- **Purpose:** carries the upper end of the gas strut that raises a steering tiller. 100 a year.
- **Sits on:** the right face of the tiller arm, a steel tube 60 mm wide, 40 mm deep, with 4 mm walls. The arm has a 9 mm hole at this place.
- **Holds:** a shoulder screw, 10 mm shoulder, M8 thread 13 mm long, on which the strut's eye turns.
- **Alignment:** the strut's lower screw seats 11 mm out from the arm's face. The strut must stand parallel to that face.
- **Load:** 500 N across the screw, 10 mm beyond its seat. It always pushes toward the grip, at 9° to 15° from the arm's length as the tiller swings through 90°.
- **Setting:** outdoors, painted with the arm.

The arm's wall is only 4 mm thick, too little for a working M8 thread, and the strut would lean inward by 11 mm if its screw sat on the arm. A short round boss cures both.

It is an 11 mm slice of 25 mm S235 bar, sawn and welded to the arm. The length comes straight from the lower screw's seat. The M8 thread is drilled and tapped after welding, so heat doesn't spoil it and it stands square to the arm. It runs right through. The last 2 mm of the screw end in the arm's 9 mm hole.

The diameter gives a long weld and spreads the load over the arm's thin wall. It does nothing for the screw's seat: the 10 mm shoulder bears on a ring only 1 mm wide round the thread, so the thread's mouth is just deburred, not countersunk. Strength is no issue: 500 N × 21 mm / 1,518 mm³ = 7 MPa at the arm.

The model, in build123d:

```python
"""Strut boss."""

from functools import cache
from build123d import *

PLATE = 10
TILLER_W = 60
FORK_X = 31
STRUT_BOSS_D = 25
ON_BASE = (Align.CENTER, Align.CENTER, Align.MIN)


def round_bar(d, z0, z1, at=(0, 0), mode=Mode.ADD):
    with Locations((*at, z0)):
        Cylinder(d / 2, z1 - z0, align=ON_BASE, mode=mode)


STRUT_BOSS_L = FORK_X + PLATE - TILLER_W / 2


@cache
def make_strut_boss():
    with BuildPart() as part:
        round_bar(STRUT_BOSS_D, 0, STRUT_BOSS_L)
        round_bar(8, 0, STRUT_BOSS_L, mode=Mode.SUBTRACT)
    return part.part


result = make_strut_boss()
```
